Three brackets carry a wooden shelf on slotted steel tracks; this hand has its shelf seat to the right of the slots. Sizes in mm from the track's front face.

- Track: web 1.9 thick, slots 3 wide and 28 high at 50 pitch, 12.1 free behind the web.
- Shelf: 300 deep, its rear edge 1 in front of the track. It is held by 4 mm screws from below and swells up to 2 between them.
- Load: a full shelf puts 125 N on the middle bracket and 38 N on each end one, centred 151 out. A hand may also press on a front corner with 200 N, 290 out and straight over an end bracket.
- A 5 mm upward bump must not free it. The user lifts the whole shelf off by hand, without tools, and nothing may jam in a slot on the way.
- The shelf must hang level.
- The tracks may stand a millimetre out of place sideways.
- 6,000 a year.

One pressed blade of 1.9 mm S355, zinc plated, does the whole job, and the volume pays for a progressive die.

Two hooks, one pitch apart, drop 8 mm behind the web, so a 5 mm bump leaves them engaged. The upper hook pulls and the heel pushes, about 60 mm apart: 125 x 152 / 60 = 317 N. The heel's root, 28 wide, then sees about 66 MPa. A hand on the corner of a full shelf is far worse for the end bracket: (200 x 291 + 38 x 152) / 60 = 1066 N, and about 223 MPa at the root. That hand sets the root's width (HEEL_ROOT): at 22 wide it would see about 362 MPa, past S355's yield of 355.

The lower hook's neck is 17 high in a 28 slot, which stops the lift at 11. The heel reaches 13 below that neck, so even at full lift it bears on solid web and cannot enter the slot. The upper hook is set 0.55 forward, so its play is taken up in front and the shelf hangs level.

The blade tapers from 28 deep to 12 at the tip. A 22 mm flange carries the shelf. Its 5.5 holes give the tracks side play, and the front one is a 9 mm slot for swelling.

The part in FreeCAD (millimetres):

```python
"""Left bracket. hand is 1 where the flange points to +x, and -1 for its mirror image."""

import math

import FreeCAD as App
import Part
from FreeCAD import Vector

SHEET, BEND_R, SHEET_CORNER = 1.9, 2.9, 3
SLOT_L = 28
SLOT_PITCH = 50
ARM_L, ARM_TIP, ARM_ROOT, HEEL_W, HEEL_ROOT = 250, 12, 28, 15, 28  # the heel's root bears a hand on the shelf's corner
HOOK_TOP, NECK_H, HOOK_DROP, HOOK_GAP, HOOK_LEAD, HOOK_REACH = 6, 12, 8, 2.6, 2, 11.5
LIFT = HOOK_DROP + 3  # the lower hook's taller neck meets the top of its slot here
HEEL_H = HOOK_TOP + NECK_H + SLOT_PITCH + LIFT + 2  # at full lift the heel still bears on the web and cannot enter a slot
HOOK_SET = 0.55  # the upper hook's play lies in front of the track, so that the shelf hangs level
FLANGE_W, FLANGE_START = 22, 3
ARM_SCREW_X, ARM_SCREW_Y = 12, (-65, -225)
ARM_HOLE, ARM_SLOT_L = 5.5, 9  # wide holes let each bracket find its track before it is screwed tight


def rounded(corners, axis):
    """A face from corners (u, v, radius), with u along axis and v along z."""
    points = [axis * u + Vector(0, 0, v) for u, v, r in corners]
    ends, arcs = [], []
    for i, p in enumerate(points):
        r = corners[i][2]
        if not r:
            ends.append((p, p))
            arcs.append(None)
            continue
        back = (points[i - 1] - p).normalize()
        ahead = (points[(i + 1) % len(points)] - p).normalize()
        half = back.getAngle(ahead) / 2
        start = p + back * (r / math.tan(half))
        end = p + ahead * (r / math.tan(half))
        middle = p + (back + ahead).normalize() * (r / math.sin(half) - r)
        ends.append((start, end))
        arcs.append(Part.Arc(start, middle, end).toShape())
    edges = []
    for i, arc in enumerate(arcs):
        edges.append(Part.LineSegment(ends[i - 1][1], ends[i][0]).toShape())
        if arc:
            edges.append(arc)
    return Part.Face(Part.Wire(edges))


def bent_section(across, down):
    """A strip bent over at the top, with its outer corner at the origin."""
    return rounded([(0, 0, BEND_R + SHEET), (0, -down, 0), (SHEET, -down, 0), (SHEET, -SHEET, BEND_R), (across, -SHEET, 0), (across, 0, 0)],
                   Vector(1, 0, 0))


def bracket_outline(top):
    """Corners (y, z, radius) of the blade with its two hooks; the flange joins it at the height top."""
    corners = [(-ARM_L, top, 0), (-ARM_L, -ARM_TIP, 3), (-HEEL_ROOT, -ARM_ROOT, 5), (-HEEL_W, -HEEL_H, 3), (0, -HEEL_H, 1)]
    for y, neck, height in (0, -HOOK_TOP - NECK_H - SLOT_PITCH, SLOT_L - LIFT), (-HOOK_SET, -HOOK_TOP - NECK_H, NECK_H):
        z, tip = neck + height, neck - HOOK_DROP
        corners += [(y, neck, 0), (y + HOOK_GAP, neck, 0.2), (y + HOOK_GAP, tip + HOOK_DROP / 2, 0), (y + HOOK_GAP + HOOK_LEAD, tip, 1),
                    (HOOK_REACH, tip, 2), (HOOK_REACH, z, 2), (0, z, 0)]
    return corners[:-1] + [(-FLANGE_START, -HOOK_TOP, 1), (-FLANGE_START, top, 0)]


def slot(x, y, length, width, height):
    """A slot along y, centred on (x, y), from z = 0 down to -height."""
    r, s = width / 2, (length - width) / 2
    wire = Part.Wire([
        Part.LineSegment(Vector(x + r, y - s, 0), Vector(x + r, y + s, 0)).toShape(),
        Part.Arc(Vector(x + r, y + s, 0), Vector(x, y + s + r, 0), Vector(x - r, y + s, 0)).toShape(),
        Part.LineSegment(Vector(x - r, y + s, 0), Vector(x - r, y - s, 0)).toShape(),
        Part.Arc(Vector(x - r, y - s, 0), Vector(x, y - s - r, 0), Vector(x + r, y - s, 0)).toShape(),
    ])
    return Part.Face(wire).extrude(Vector(0, 0, -height))


hand = 1

blade = rounded(bracket_outline(-BEND_R - SHEET), Vector(0, 1, 0)).extrude(Vector(SHEET, 0, 0))
blade.translate(Vector(-SHEET / 2, 0, 0))

flange = bent_section(FLANGE_W, HOOK_TOP).extrude(Vector(0, FLANGE_START - ARM_L, 0))
flange.translate(Vector(-SHEET / 2, -FLANGE_START, 0))
tip_edges = [e for e in flange.Edges if e.BoundBox.XMin > FLANGE_W - SHEET and e.BoundBox.YLength < SHEET]
flange = flange.makeFillet(SHEET_CORNER, tip_edges)

screw_holes = [
    Part.makeCylinder(ARM_HOLE / 2, SHEET, Vector(ARM_SCREW_X, ARM_SCREW_Y[0], -SHEET)),
    slot(ARM_SCREW_X, ARM_SCREW_Y[1], ARM_SLOT_L, ARM_HOLE, SHEET),  # lets the shelf swell
]

bracket = blade.fuse(flange).cut(screw_holes).removeSplitter()
if hand < 0:
    bracket = bracket.mirror(Vector(0, 0, 0), Vector(1, 0, 0))

result = bracket
Part.show(result)
```
